Front wall of the compound chamber in a drywall flat box. x runs forward from the hinge axis, z up from the base, y from the middle.

- Closes the gap between two flat side plates, 285 mm apart, and joins them.
- A rubber lip wipes its inner face at radius 138 mm about the hinge (x 0, z 36.5). After washing, the lip re-enters from above.
- Two latches turn on 8-32 screws at x 142.5, y ±121.3, on a seat at z 97.
- Two pin guides with 5 mm spigots stand at x 150.3, y ±78, on a seat at z 19.8. A 6-32 rod at y 0 pulls up there with 49 N.
- A sealing strip is clamped on an upright face at x 142.2, z 11 to 17, by eight 4-40 screws at 37 mm pitch.
- Pressure 0.05 bar; wet, gritty compound, daily washing.
- 2,000 a year.

Every seat runs the full width, so one section can carry them all. I extrude it in 6061-T6, saw it to 285 mm, drill it and anodise it.

The wall is 2.3 mm thick. Taken as a flat strip spanning 75 mm, it sees 0.005 × 75² / 8 ÷ (2.3² / 6) = 4 MPa, so pressure does not govern. At the top it rolls over a 6 mm radius into a 3.5 mm lip for the latches, and this shoulder leads the rubber back in. A 2.5 mm ledge carries the guides and the rod.

Two screw ports at each end take 6-32 screws from the side plates. Each is open through a 1.5 mm slit on the dry side, so the die needs no core. The strip's eight threads are blind, 4.1 mm deep, and leave about 1.7 mm of metal, so the wiped face stays whole. Two shallow lines run along the lip.

CAD program (CadQuery, mm):

```python
"""Front plate."""

from math import asin, cos, sin, sqrt
import cadquery as cq


class Thread:
    def __init__(self, d, pitch, drill, clear):
        self.d, self.pitch, self.drill, self.clear = d, pitch, drill, clear


UNC4, UNC6 = Thread(2.85, 0.635, 2.25, 3.2), Thread(3.5, 0.794, 2.7, 3.8)  # 4-40, 6-32
UNC8 = Thread(4.17, 0.794, 3.4, 4.5)
HALF = 142.5
HINGE_Z = 36.5
CHAMBER_R = 138
PORT_R, PORT_SLIT, DIE_R = 3.2, 1.5, 0.5  # DIE_R: the corners of extruded sections
FRONT_PORTS = [(134.7, 93.3, -70), (143.5, 22.8, 40)]  # screw ports: x, z, direction of the slit
PORT_THREAD_L = 12
WALL, SHOULDER_R = 2.3, 6
LIP_X, LIP_Z, LIP_T, LIP_LINES, LINE_DEPTH = 149.3, 97, 3.5, (134, 148), 0.2
LEDGE_X, LEDGE_Z, LEDGE_T, LEDGE_R, GUTTER_Z = 154.2, 19.8, 2.5, 0.8, 24.8
SKIRT_X, SKIRT_Z, SKIRT_TOE, SKIRT_THREAD_L = 142.2, 7.5, 138, 4.1  # its threads are blind, to keep the wiped face whole
BRACKET_Z = 14
BRACKET_H = 6.2
BRACKET_SCREWS = 8
BRACKET_PITCH = 37
BRACKET_YS = [(k - (BRACKET_SCREWS - 1) / 2) * BRACKET_PITCH for k in range(BRACKET_SCREWS)]
PIN_X = 150.3
PIN_Y = 78
GUIDE_SEAT = 5
LATCH_X = 142.5
LATCH_Y = 121.3


def section_plane():
    """The right end of the plate, drawn in x and z and extruded to the left."""
    return cq.Workplane("XZ", origin=(0, HALF, 0))


def round_corners(body, corners, radius):
    """Fillet the lengthwise edges at (x, z) corners of the section."""
    lengthwise = body.edges("|Y")
    edges = [lengthwise.edges(cq.selectors.NearestToPointSelector((x, 0, z))).val() for x, z in corners]
    return body.newObject(edges).fillet(radius)


def front_section():
    """The extruded section with open screw ports at the tap's core size."""
    shoulder_z = LIP_Z - SHOULDER_R
    tilt = asin((shoulder_z - HINGE_Z) / (CHAMBER_R + SHOULDER_R))

    def radial(r):
        """A point on the line from the hinge to the shoulder."""
        return (r * cos(tilt), HINGE_Z + r * sin(tilt))

    shoulder_x = radial(CHAMBER_R + SHOULDER_R)[0]
    root = radial(CHAMBER_R)
    wall_r = CHAMBER_R + WALL
    wall_top = radial(wall_r)
    wall_low = (sqrt(wall_r**2 - (GUTTER_Z - HINGE_Z) ** 2), GUTTER_Z)
    heel = (sqrt(CHAMBER_R**2 - (SKIRT_Z - HINGE_Z) ** 2), SKIRT_Z)

    # where the screw ports run into the section
    (top_x, top_z, _), (low_x, low_z, _) = FRONT_PORTS
    along = top_x * cos(tilt) + (top_z - HINGE_Z) * sin(tilt)
    aside = (top_z - HINGE_Z) * cos(tilt) - top_x * sin(tilt)
    top_in = radial(along - sqrt(PORT_R**2 - aside**2))
    lip_under = LIP_Z - LIP_T
    top_out = (top_x + sqrt(PORT_R**2 - (lip_under - top_z) ** 2), lip_under)
    low_out = (low_x + sqrt(PORT_R**2 - (LEDGE_Z - low_z) ** 2), LEDGE_Z)
    low_in = (low_x - sqrt(PORT_R**2 - (GUTTER_Z - low_z) ** 2), GUTTER_Z)

    toe = (SKIRT_TOE, SKIRT_Z)
    skirt_low = (SKIRT_X, BRACKET_Z - BRACKET_H / 2)
    skirt_top = (SKIRT_X, LEDGE_Z - LEDGE_T)
    ledge_tip = [(LEDGE_X, LEDGE_Z - LEDGE_T), (LEDGE_X, LEDGE_Z)]
    lip_tip = [(LIP_X, lip_under), (LIP_X, LIP_Z)]

    body = (
        section_plane()
        .moveTo(*heel)
        .lineTo(*toe)
        .lineTo(*skirt_low)
        .lineTo(*skirt_top)
        .lineTo(*ledge_tip[0])
        .lineTo(*ledge_tip[1])
        .lineTo(*low_out)
        .threePointArc((low_x + PORT_R, low_z), low_in)
        .lineTo(*wall_low)
        .threePointArc((wall_r, HINGE_Z), wall_top)
        .lineTo(*top_in)
        .threePointArc((top_x, top_z - PORT_R), top_out)
        .lineTo(*lip_tip[0])
        .lineTo(*lip_tip[1])
        .lineTo(shoulder_x, LIP_Z)
        # the wall rolls over into the lip and leads the gasket in
        .threePointArc((shoulder_x - SHOULDER_R, shoulder_z), root)
        .threePointArc((CHAMBER_R, HINGE_Z), heel)
        .close()
        .extrude(2 * HALF)
    )
    body = round_corners(body, ledge_tip, LEDGE_R)
    body = round_corners(
        body,
        [heel, toe, skirt_low, skirt_top, low_out, low_in, wall_low, wall_top, top_in, top_out, *lip_tip],
        DIE_R,
    )

    lines = (
        section_plane()
        .pushPoints([(x, LIP_Z + DIE_R - LINE_DEPTH) for x in LIP_LINES])
        .circle(DIE_R)
        .extrude(2 * HALF)
    )
    body = body.cut(lines)

    slit_l = PORT_R + 0.2
    for x, z, slit in FRONT_PORTS:
        core = section_plane().center(x, z).circle(UNC6.drill / 2).extrude(2 * HALF)
        opening = (
            section_plane()
            .center(x, z)
            .transformed(rotate=(0, 0, slit))
            .center(slit_l / 2, 0)
            .rect(slit_l, PORT_SLIT)
            .extrude(2 * HALF)
        )
        body = body.cut(core).cut(opening)
    return body


port_threads = (
    section_plane()
    .pushPoints([(x, z) for x, z, _ in FRONT_PORTS])
    .circle(UNC6.d / 2)
    .extrude(PORT_THREAD_L)
)
latch_holes = (
    cq.Workplane("XY", origin=(0, 0, LIP_Z))
    .pushPoints([(LATCH_X, -LATCH_Y), (LATCH_X, LATCH_Y)])
    .circle(UNC8.clear / 2)
    .extrude(-LIP_T)
)
guide_seats = (
    cq.Workplane("XY", origin=(0, 0, LEDGE_Z))
    .pushPoints([(PIN_X, -PIN_Y), (PIN_X, PIN_Y)])
    .circle(GUIDE_SEAT / 2)
    .extrude(-LEDGE_T)
)
ledge_hole = cq.Workplane("XY", origin=(PIN_X, 0, LEDGE_Z)).circle(UNC6.clear / 2).extrude(-LEDGE_T)
skirt_threads = (
    cq.Workplane("YZ", origin=(SKIRT_X, 0, BRACKET_Z))
    .pushPoints([(y, 0) for y in BRACKET_YS])
    .circle(UNC4.d / 2)
    .extrude(-SKIRT_THREAD_L)
)

result = (
    front_section()
    .cut(port_threads)
    .cut(port_threads.mirror("XZ"))
    .cut(latch_holes)
    .cut(guide_seats)
    .cut(ledge_hole)
    .cut(skirt_threads)
)
```
